120,000 a year, four to a toy: the wheel of a light push-along toy, with whatever it turns on.

Measure from the wheel's centre, x along its axis. The floor is 11.5 mm below. The wheel runs in a pocket 16 mm wide, narrowing to 14.5 mm at its two ends, with a roof of 13.3 mm radius. On each side the toy offers a plain seat for a 4 mm pin. A roof 5.8 mm across spans the pin's place and the way in beside it, flat in the middle and rounded to 2.15 mm radius at both sides. It bears the toy's weight from x = 7.9 to 9.4. A rigid ledge from x = 9.6 to 13.4 then holds the pin from below, with about 1.1 mm of overlap. End walls stand at x = ±13.4.

The pins go in from below, past the ledges, through gaps 4.2 mm wide, before the toy is closed. Pegs on the toy's upper shell then fill these gaps. They leave each pin a space 4.3 mm wide, and so keep it over its ledge. The worst load is a child pulling the wheel straight down with 90 N. It runs dry, on hard floors and carpet.

At this volume a separate steel axle would be one more piece to buy and fit, so tread, web and both pins are one injection moulding in impact-grade PP.

The floor's distance sets the 23 mm diameter. The tread is 12 mm wide, and the pins measure 26 mm from end to end. That leaves 0.4 mm at each end, so the pins' ends touch before the tread can rub on the pocket.

The 90 N pull puts 45 N on each pin, at about x = 11.3. From the thin web alone the lever would be over 10 mm. Four ribs a side therefore prop the pin out to x = 7.2. The lever drops to 4.1 mm: 45 × 4.1 / 6.3 mm³ = 29 MPa. This is close to PP's yield, so it is the point to pull-test first.

The mould parts round the middle of the tread and opens along the axle. Both sides are cored, leaving a 1.5 mm tread and a 1.3 mm web.

CAD program (CadQuery, mm):

```python
"""Wheel."""

import math
import cadquery as cq

FINE_DRAFT = 0.6
WHEEL_D = 23
WHEEL_W = 12
WHEEL_EDGE = 0.7
AXLE_D, AXLE_L, AXLE_CHAMFER = 4, 26, 0.3
TREAD_T, WEB_T, WEB_FILLET = 1.5, 1.3, 0.4
WHEEL_RIB_T, WHEEL_RIB_W, WHEEL_RIB_NOSE = 1, 11, 1.7


def tan(degrees):
    return math.tan(math.radians(degrees))


def mirrored(half):
    """The points of a symmetric section, from those on its right side."""
    return half + [(-u, v) for u, v in half[::-1] if u]


def make_wheel():
    """Tread, web, ribs and axle in one, along x; cored from both sides."""
    tread, side, end, pin, web = WHEEL_D / 2, WHEEL_W / 2, AXLE_L / 2, AXLE_D / 2, WEB_T / 2
    lean, rib, reach = side * tan(1), WHEEL_RIB_W / 2, tread - TREAD_T / 2

    # Four ribs a side prop the axle close to its seats
    blade = cq.Workplane("YZ").rect(WHEEL_D, WHEEL_RIB_T).extrude(end, both=True, taper=FINE_DRAFT)
    envelope = (
        cq.Workplane("XY")
        .polyline(mirrored([(rib + WHEEL_RIB_NOSE + pin, 0), (rib, pin + WHEEL_RIB_NOSE), (rib, reach)]))
        .close()
        .revolve(360, (0, 0, 0), (1, 0, 0))
    )
    ribs = blade.union(blade.rotate((0, 0, 0), (1, 0, 0), 90)).intersect(envelope)

    section = mirrored([(end, 0), (end, pin - AXLE_CHAMFER), (end - AXLE_CHAMFER, pin - lean / 2), (web, pin + lean * 0.7),
                        (web, tread - TREAD_T - lean), (side, tread - TREAD_T), (side, tread - lean), (0, tread)])
    return (
        cq.Workplane("XY")
        .polyline(section)
        .close()
        .revolve(360, (0, 0, 0), (1, 0, 0))
        .edges("%CIRCLE")
        .filter(lambda e: abs(abs(e.Center().x) - side) < 0.01 and e.radius() > reach)
        .fillet(WHEEL_EDGE)
        .edges("%CIRCLE")
        .filter(lambda e: abs(abs(e.Center().x) - web) < 0.01)
        .fillet(WEB_FILLET)
        .union(ribs)
    )


result = make_wheel()
```
